This is the lowest cover of a robot's torso. It hides the foot of the frame and lets in cooling air for the controller above. Datum: the bench, with x across and y to the rear from the robot's centre.

- It stands on a flat deck at z = 105, with M4 threads at x = ±96, y = −98 and 128. The thread there is 7 deep.
- The shells above start at z = 206. The torso's skin is about 280 × 300 at the deck and 380 × 330 at that seam, and must run on smoothly.
- At the front it leaves room for the chest cover and its coloured strip.
- The frame's foot plate reaches x = ±82.
- Air enters at the back, and no opening may admit a 2.5 mm probe.
- It carries only its own weight and knocks. It is in full view.
- Sixty a year.

At sixty a year a mould for a piece this large and doubly curved is hard to justify, so I print it in PA12 powder, then sand and paint it. The wall is 3 mm and follows the torso's skin from the deck to the seam.

Four feet grow inward from the wall, 20 mm wide and 6 mm thick, with 4.5 mm holes. An M4 × 12 screw then enters the deck by 6 mm and stays inside its 7 mm of thread. The feet end at x = ±86, which is 4 mm clear of the frame's plate.

Air comes in through 17 upright slots in the back, 2.2 mm wide and 35 mm high, together about 1300 mm². Their width keeps the 2.5 mm probe out. The front is cut back along the chest cover's edge, with a 0.4 mm seam beside the strip.

CAD program (CadQuery, mm):

```python
"""Waist shell."""

import math
import cadquery as cq

SEAM = 0.4
BASE_TOP = 105
VENT_W = 2.2  # IP30: no slot lets a probe of 2.5 through
WAIST_SCREWS = [(sx * 96, y) for sx in (-1, 1) for y in (-98, 128)]  # x, y
TORSO_ROWS = ((-85, 76, 108, 0, 1.45), (-128, 105, 112, 0, 1.45), (-146, 155, 118, 0, 1.45), (-154, 212, 124, 0, 1.5), (-154, 278, 130, 0, 1.55), (-144, 345, 130, 0, 1.6),
              (-122, 405, 122, 0, 1.6), (-92, 452, 99, 0, 1.55), (-52, 487, 78, 2, 1.55), (-5, 504, 69, 10, 1.6), (45, 515, 71, 10, 1.75), (94, 520, 84, 9, 1.9),
              (140, 497, 96, 4, 2.0), (168, 440, 104, 0, 2.2), (177, 360, 110, 0, 2.3), (178, 275, 114, 0, 2.1), (177, 190, 114, 0, 1.8), (171, 112, 110, 0, 1.55),
              (120, 76, 108, 0, 1.45), (15, 72, 108, 0, 1.45))
TORSO_TIP = (212, 15, 312)
FLANK_STEP = 0.02  # the flank falls away behind the strip
SHELL_WALL = 3
WAIST_Z = 206
CHEST_SLOPE = 30  # the chest shell comes off along this slope
STRIP_LINE = ((0, 96, 232), (36, 106, 239), (68, 133, 256), (92, 168, 274), (110, 205, 291), (120, 245, 302), (118, 275, 307), (102, 316, 309),
              (80, 362, 302), (64, 405, 282), (57, 447, 239), (61, 472, 211), (68, 488, 192), (84, 505, 160), (110, 522, 130))
STRIP_W = 10
CLEAR = {2: 2.4, 2.5: 2.9, 3: 3.4, 4: 4.5, 5: 5.5, 6: 6.6, 8: 9}


def sin(degrees):
    return math.sin(math.radians(degrees))


def cos(degrees):
    return math.cos(math.radians(degrees))


def block(x0, x1, y0, y1, z0, z1):
    return cq.Workplane("XY", origin=(x0, y0, z0)).box(x1 - x0, y1 - y0, z1 - z0, centered=False)


def inset(grid, wall):
    """A grid of closed rings of points, moved square to its surface: on this skin outward for a positive wall, inward for a negative one."""
    out = []
    for i, ring in enumerate(grid):
        before, after = grid[max(i - 1, 0)], grid[min(i + 1, len(grid) - 1)]
        out.append([p + (after[j] - before[j]).cross(ring[(j + 1) % len(ring)] - ring[j - 1]).normalized() * wall for j, p in enumerate(ring)])
    return out


def lofted(grid):
    """A smooth solid through closed rings of points; each ring is four splines, each at a pace of its own."""
    wires = []
    for ring in grid:
        n, step = len(ring), len(ring) // 4
        ways = [((ring[(k + 1) % n] - ring[k - 1]) * 8 - ring[(k + 2) % n] + ring[k - 2]) * (1 / 12) for k in range(0, n, step)]
        edges = []
        for pace in (1, 2, 3, 4):
            edges.append(cq.Edge.makeSpline(
                (ring * 2)[(pace - 1) * step:pace * step + 1],
                tangents=[ways[pace - 1] * (1 / pace), ways[pace % 4] * (1 / pace)],
                parameters=[k * pace for k in range(step + 1)],
                scale=False,
            ))
        wires.append(cq.Wire.assembleEdges(edges))
    return cq.Workplane(obj=cq.Solid.makeLoft(wires))


def torso_skin(wall=0.0):
    tip_x, tip_y, tip_z = TORSO_TIP
    rings = []
    for band, flank in ((0, 0), (0.4, 0), (0.72, 0), (0.94, 0), (1, 0.07), (1, 0.18), (1, 0.33), (1, 0.5), (1, 0.66), (1, 0.8), (1, 0.9), (1, 0.965), (1, 1)):
        ring = []
        for y, z, half, dip, full in TORSO_ROWS:
            size = (1 - (0.985 * flank) ** full) ** (1 / full) * (1 - FLANK_STEP * min(flank / 0.15, 1))
            ring.append(cq.Vector(half * band + (tip_x - half) * flank, tip_y + (y - tip_y) * size, tip_z + (z - dip * (1 - band * band) - tip_z) * size))
        rings.append(ring)
    grid = [[cq.Vector(-q.x, q.y, q.z) for q in ring] for ring in rings[:0:-1]] + rings
    if wall:
        grid = inset(grid, -wall)
        grid[0], grid[-1] = [[cq.Vector(side * (tip_x - wall), q.y, q.z) for q in ring] for side, ring in ((-1, grid[0]), (1, grid[-1]))]
    return lofted(grid)


CHEST_WAY = cq.Vector(0, -cos(CHEST_SLOPE), sin(CHEST_SLOPE))


def chest_field(outward, back):
    """All that lies inside the strips' centre line, moved outward, and before the nape."""
    rows = [(-x, h, s) for x, h, s in STRIP_LINE[:0:-1]] + list(STRIP_LINE)
    line = [cq.Vector(x, h, 0) for x, h, _ in rows]
    ways = [(line[min(k + 1, len(line) - 1)] - line[max(k - 1, 0)]).normalized() for k in range(len(line))]
    paces = [0.0]
    for a, b in zip(line, line[1:]):
        paces.append(paces[-1] + (b - a).Length)
    points = [(q.x + w.y * outward, q.y - w.x * outward) for q, w in zip(line, ways)]
    return (
        cq.Workplane(cq.Plane((0, 0, 0), (1, 0, 0), CHEST_WAY))
        .spline(points, parameters=paces)
        .close()
        .extrude(450)
        .cut(block(-200, 200, back, 400, -100, 700))
    )


SHELL_GRIP = 6

cavity = torso_skin(SHELL_WALL)
for x, y in WAIST_SCREWS:  # feet
    cavity = cavity.cut(block(x - 10 if x > 0 else -200, 200 if x > 0 else x + 10, y - 10, y + 10, 60, BASE_TOP + SHELL_GRIP))

screw_holes = (
    cq.Workplane("XY", origin=(0, 0, 100))
    .pushPoints(WAIST_SCREWS)
    .circle(CLEAR[4] / 2)
    .extrude(BASE_TOP + SHELL_GRIP + 0.5 - 100)
)

# air inlet
vents = (
    cq.Workplane("XY", origin=(0, 177.5, 145))
    .rarray(10, 1, 17, 1)
    .rect(VENT_W, 45)
    .extrude(35)
)

result = (
    torso_skin()
    .intersect(block(-260, 260, -250, 250, BASE_TOP, WAIST_Z))
    .cut(cavity)
    .cut(chest_field(STRIP_W / 2 + SEAM, -60))
    .cut(screw_holes)
    .cut(vents)
)
```
